Two posts hold a mower's fuel tank above its engine mount; 600 a year. Datum: the top of the mount's upright side wall, on its outer face. The wall is 4 mm steel, reaches 115 mm down, and has its top 8 mm rounded by a bend.

Each post is welded to this face and carries a steel saddle, 160 x 26 x 8 mm, whose underside lies 245 mm above the datum. The left one also has a 4 mm shelf for the choke knob welded to its outer face, 206 mm up.

A belt cover lies 28 mm below the datum. Its notch and the mount's rear wall leave room for 29 mm fore and aft and 29 mm out from the side wall.

The full tank weighs 8 kg, with its middle 274 mm above the datum, and shocks reach 3 g in any direction. The engine shakes it at 60 Hz. Four rubber mounts, 20 mm high, carry it on the saddles, so it rings at 10 to 43 Hz, below the engine.

The room beside the belt cover is 29 x 29 mm, so I choose 25 mm square tube, which keeps 4 mm clear of the cover. Flat sides also weld to the wall, the saddle and the shelf without any shaping.

Sideways at 3 g, the tank puts 118 N on each post. From the tank's middle down to the end of the wall's flat face is 282 mm, which makes 33 N m. A 2 mm wall gives 1230 mm³ and so 27 MPa, low enough for a welded joint that the engine keeps shaking.

The post is 315 mm long. It reaches 70 mm below the top of the wall, of which 62 mm lies on flat metal and can be welded. S235 welds easily to its neighbours, and two square saw cuts complete it.

The part in build123d (millimetres):

```python
"""Tank post.

x points up the post. x = 0 is its foot, 70 mm below the datum, and its centre line stands 12.5 mm out from the side wall.
The heights below are above the ground; WALL_TOP is the top of the rear wall beside the post, 30 mm below the datum.
"""

import math
from build123d import *

TUBE_WALL = 2
WALL_TOP = 288
TANK_T = 1
TANK_SEAM = 592
MOUNT = (20, 20)
STAND = 25
STAND_R = 3
SADDLE = (160, 26, 8)


def tan(degrees):
    return math.tan(math.radians(degrees))


SADDLE_Z = TANK_SEAM - TANK_T - MOUNT[1] - SADDLE[2]
STAND_FOOT = WALL_TOP - 40
length = SADDLE_Z - STAND_FOOT
start = (0, 0)
end = (0, 0)
size = STAND
radius = STAND_R

with BuildPart() as tube:
    with BuildSketch(Plane.YZ.offset(-size)):
        RectangleRounded(size, size, radius)
        RectangleRounded(size - 2 * TUBE_WALL, size - 2 * TUBE_WALL, radius - TUBE_WALL, mode=Mode.SUBTRACT)
    extrude(amount=length + 2 * size)
    for x, (mitre, bevel), keep in ((0, start, Keep.TOP), (length, end, Keep.BOTTOM)):
        split(bisect_by=Plane((x, 0, 0), z_dir=(1, -tan(mitre), -tan(bevel))), keep=keep)

result = tube.part
```
